A small belt conveyor hangs on a robot's flange by this cross-member. Distances are ahead of the flange's face and below its centre. An adapter plate ends 8 mm ahead. It has four 9 mm holes, 20 to either side, 48 and 68 below, and for location a 6 mm hole and a slot, 35 to either side and 58 below. The conveyor's side rails stand 430 mm apart inside, each with two 9 mm holes 18 ahead, 43 and 67 below. The belt comes round 35 ahead and the flanges of its two end drums 33 ahead, so the member must stay behind both. The rails reach 470 mm further forward. Each twists its end with 10 N m in steady use, and 50 N m when the wrist drives hard. 1,500 a year.

Twist is what counts here, because the rails magnify it at the conveyor's nose. A flat bar of 20 × 50 mm in 6061-T6, 430 mm long, turns by 0.75 mrad under 10 N m over the 195 mm from adapter screw to rail. That lowers the nose by 0.35 mm. A bar 10 mm thick would give about 2.4 mm. At 28 mm ahead the bar's front face still clears the drums' flanges by 5 mm and the belt by 7 mm.

The thickness also suits the ends, where two M8 threads per rail run into the bar with 6 mm of metal on either side. They are 24 mm apart, so 50 N m loads each crosswise with 2.1 kN.

The bar is stock size, so it is only sawn, drilled, reamed and tapped. Four M8 threads take the adapter's screws. Two 6 mm dowels are pressed into reamed holes; one places the bar, the other keeps it level in the slot.

The part in CadQuery (millimetres):

```python
"""Rear bar."""

import cadquery as cq

PITCH = {8: 1.25}


def tap_drill_depth(d, depth):
    return depth + 3 * PITCH[d]


TOOL_HALF, TOOL_PLATE = 215, 8
BAR = (TOOL_PLATE, TOOL_PLATE + 20, -80, -30)  # x and z of the rear bar
ADAPTER_SCREWS = [(y, z) for y in (-20, 20) for z in (-48, -68)]
ADAPTER_DOWELS = [(-35, -58), (35, -58)]
BAR_SCREWS = [(TOOL_PLATE + 10, z) for z in (-43, -67)]

x0, x1, z0, z1 = BAR
bar = cq.Workplane("XY").box(x1 - x0, 2 * TOOL_HALF, z1 - z0, centered=(False, True, False)).translate((x0, 0, z0))

front = cq.Workplane("YZ", origin=(x0, 0, 0))
adapter_screws = front.pushPoints(ADAPTER_SCREWS).circle(8 / 2).extrude(23)
adapter_dowels = front.pushPoints(ADAPTER_DOWELS).circle(6 / 2).extrude(9)

end = cq.Workplane("XZ", origin=(0, TOOL_HALF, 0))
threads = end.pushPoints(BAR_SCREWS).circle(8 / 2).extrude(16)
drills = end.pushPoints(BAR_SCREWS).circle((8 - PITCH[8]) / 2).extrude(tap_drill_depth(8, 16))
bar_screws = threads.union(drills)

result = (
    bar.cut(adapter_screws)
    .cut(adapter_dowels)
    .cut(bar_screws)
    .cut(bar_screws.mirror("XZ"))
)
```
